A bench pump's tower stands over a floor of 2 mm steel sheet, and this piece must lead its weight, most of the pump's 42 kg, and any push against its top to the two rear feet. Measured from the tower's axis, x across and y to the rear, two 15 mm thick tower walls stand on it along y ±57.5, held by M6 screws from below at x −85 and 37; foot nuts, 11 mm across and 4 high, rise from the floor at x ±93, y 29; M6 screws come up through the floor at x ±113, y −54 and 66; and a circuit board's M3 posts screw in at x 60.5 and 124.5, y −54 and 56. There is room for 259 mm in width and from y −65 to 81, two people lift the pump, so weight counts, and 400 are needed a year.

Stiffness is the job here, and thickness gives it cheaply. A 10 mm aluminium plate is (10/2)³ / 3 = about 42 times as stiff in bending as the 2 mm steel floor under it. In 6061-T6 it weighs just under 1 kg, where steel would weigh 2.8.

It measures 256 × 140 mm, nearly all the room, so that it reaches past both feet and under both walls. It is milled flat and drilled, with every hole going straight through from one side.

The holes differ by what they meet. Four of 6.6 mm pass the wall screws, which pull the walls down on the plate. Two of 13 mm clear the foot nuts, so the plate lies flat on the floor. Four M6 threads near the corners take the screws from below, and four M3 threads hold the board's posts.

The part in build123d (millimetres):

```python
"""Base plate. y counts from the pump's front, so the tower's axis stands at y = 376; the top face is z = 0."""

from build123d import *

CLEAR = {3: 3.4, 4: 4.5, 5: 5.5, 6: 6.6, 8: 9}
DOWN = (Align.CENTER, Align.CENTER, Align.MAX)
BOTH = (1, -1)
FEET = [(s * 93, y) for y in (42, 405) for s in BOTH]
BED, BED_Y = (256, 140, 10), 382  # the base plate leads the tower's load to the rear feet and the turned-up sides of the steel floor
BED_SCREWS = (226, 120)
FOOT_NUT_ROOM = 13
AMP_AT = (92.5, 377)
AMP_HOLES = (64, 110)
AXIS_Y = 376
BLOCK_D = 100
WALL_T = 15
WALL_FEET = (-85, 37)


def holes(places, d, depth=None):
    with Locations(*places):
        Hole(d / 2, depth)


def corners_of(size, at=(0, 0)):
    return [(at[0] + s * size[0] / 2, at[1] + t * size[1] / 2) for s in BOTH for t in BOTH]


FLOOR_SCREWS = [(x, AXIS_Y + s * (BLOCK_D + WALL_T) / 2) for s in BOTH for x in WALL_FEET]
PLATE_SCREWS, AMP_POSTS = corners_of(BED_SCREWS, (0, BED_Y)), corners_of(AMP_HOLES, AMP_AT)

with BuildPart() as plate:
    with Locations((0, BED_Y)):
        Box(*BED, align=DOWN)
    for places, d in ((FLOOR_SCREWS, CLEAR[6]), (FEET[2:], FOOT_NUT_ROOM), (PLATE_SCREWS, 6), (AMP_POSTS, 3)):
        holes(places, d)

result = plate.part
```
